- Carries one end of a roller at the end of a small belt conveyor's frame. One design must fit all four corners.
- Datum: the roller's axis, and the plane of the rail's outer face. Distances run from the axis toward the frame.
- Bearing: 6804, 20 × 32 × 7 mm, put in from the rail's side. Its inner ring is 23.8 across and must turn freely. The 20 mm journal reaches 9.5 mm outward from the plane; at one corner an 8 mm shaft runs on from it.
- Rail: starts at 36.5 mm. Its slot is level with the axis, with a mouth 6.2 wide and 1.6 deep. A nut in it has M5 threads at 48 and 68 mm.
- A leg's edge stands at 78 mm. Some plates slide along the rail to stretch the belt.
- A drive guard needs an M5 thread at 30 mm.
- Load: up to 110 N toward the frame and 20 N down. The roller must stay level within 0.2 mm.
- Dry room; 600 a year.

The plate must hold a bearing accurately and keep it level while it slides. I mill it from aluminium 6061, 10 mm thick without its tongue, with seat, tongue and holes cut from the inner face in one set-up, so they stay true to each other.

The seat is 32 H7 and 7.25 deep. The spare 0.25 lets the bearing float if the frame is sawn slightly narrow. Behind it a 28 mm relief leaves a shoulder that touches only the outer ring, and a 22.5 mm eye clears the journal.

A tongue 6.1 wide and 1.3 high runs in the rail's slot from 37 to 76 mm. With 0.1 of play over that length, the roller can sink or rise by about 0.15 mm, and by 0.18 when the plate is 6.5 mm out and less of the tongue is in the slot. The tongue is interrupted at both screws, since a 5.5 hole would leave slivers only 0.3 thick.

The outline is symmetrical about the slot's line, so the same plate fits every corner. It is 30 high, with a 38 mm round end that leaves 3 mm round the bearing.

CAD program (build123d, mm):

```python
"""Bearing plate. The inner face lies on z = 0."""

from build123d import *

CLEAR = {3: 3.4, 4: 4.5, 5: 5.5, 6: 6.6}
BREAK = 0.3  # edge break on milled pieces
LEAD_IN = 0.5
SLOT_MOUTH = 6.2
BEARING_D = 32
BEARING_W = 7
PLATE_T, PLATE_END_D, PLATE_H, PLATE_TAIL, PLATE_CORNER, PLATE_BLEND = 10, 38, 30, 78, 8, 8
PLATE_EYE, PLATE_TAPPED, PLATE_SCREWS = 22.5, 30, (48, 68)
SEAT_DEPTH, RELIEF_D, RELIEF_DEPTH = BEARING_W + 0.25, 28, 7.8  # the float takes up the sawn frame's width
TONGUE_W, TONGUE_H, TONGUE_ENDS, TONGUE_GAP = SLOT_MOUTH - 0.1, 1.3, (37, 76), 8  # it runs in the rail's slot and keeps the roller level
UP, DOWN = (Align.CENTER, Align.CENTER, Align.MIN), (Align.CENTER, Align.CENTER, Align.MAX)


def plate_outline():
    with BuildSketch() as outline:
        Circle(PLATE_END_D / 2)
        Rectangle(PLATE_TAIL, PLATE_H, align=(Align.MIN, Align.CENTER))
        fillet(outline.vertices().group_by(Axis.X)[-1], PLATE_CORNER)
        fillet(outline.vertices().filter_by_position(Axis.X, 1, PLATE_END_D / 2), PLATE_BLEND)
    return outline.sketch


def tongue_outline():
    with BuildSketch() as outline:
        with Locations((sum(TONGUE_ENDS) / 2, 0)):
            RectangleRounded(TONGUE_ENDS[1] - TONGUE_ENDS[0], TONGUE_W, 1)
    return outline.sketch


outline, tongue = plate_outline(), tongue_outline()
with BuildPart() as plate:
    extrude(outline, amount=PLATE_T)
    chamfer(plate.faces().filter_by(Axis.Z).edges(), BREAK)
    extrude(tongue, amount=-TONGUE_H)
    with Locations(*[(x, 0) for x in PLATE_SCREWS]):
        Box(TONGUE_GAP, 2 * TONGUE_W, TONGUE_H, align=DOWN, mode=Mode.SUBTRACT)
    Cylinder(BEARING_D / 2, SEAT_DEPTH, align=UP, mode=Mode.SUBTRACT)  # H7 seat for a 6804
    Cone(BEARING_D / 2 + LEAD_IN, BEARING_D / 2, LEAD_IN, align=UP, mode=Mode.SUBTRACT)
    Cylinder(RELIEF_D / 2, RELIEF_DEPTH, align=UP, mode=Mode.SUBTRACT)  # the shoulder touches the outer ring only
    with Locations((0, 0, PLATE_T)):
        CounterSinkHole(PLATE_EYE / 2, PLATE_EYE / 2 + BREAK, counter_sink_angle=90)
    with Locations((PLATE_TAPPED, 0, PLATE_T)):  # M5, for the guard or a guide rail
        CounterSinkHole(5 / 2, 5 / 2 + LEAD_IN, counter_sink_angle=90)
    with Locations(*[(x, 0, PLATE_T) for x in PLATE_SCREWS]):
        Hole(CLEAR[5] / 2)

result = plate.part
```
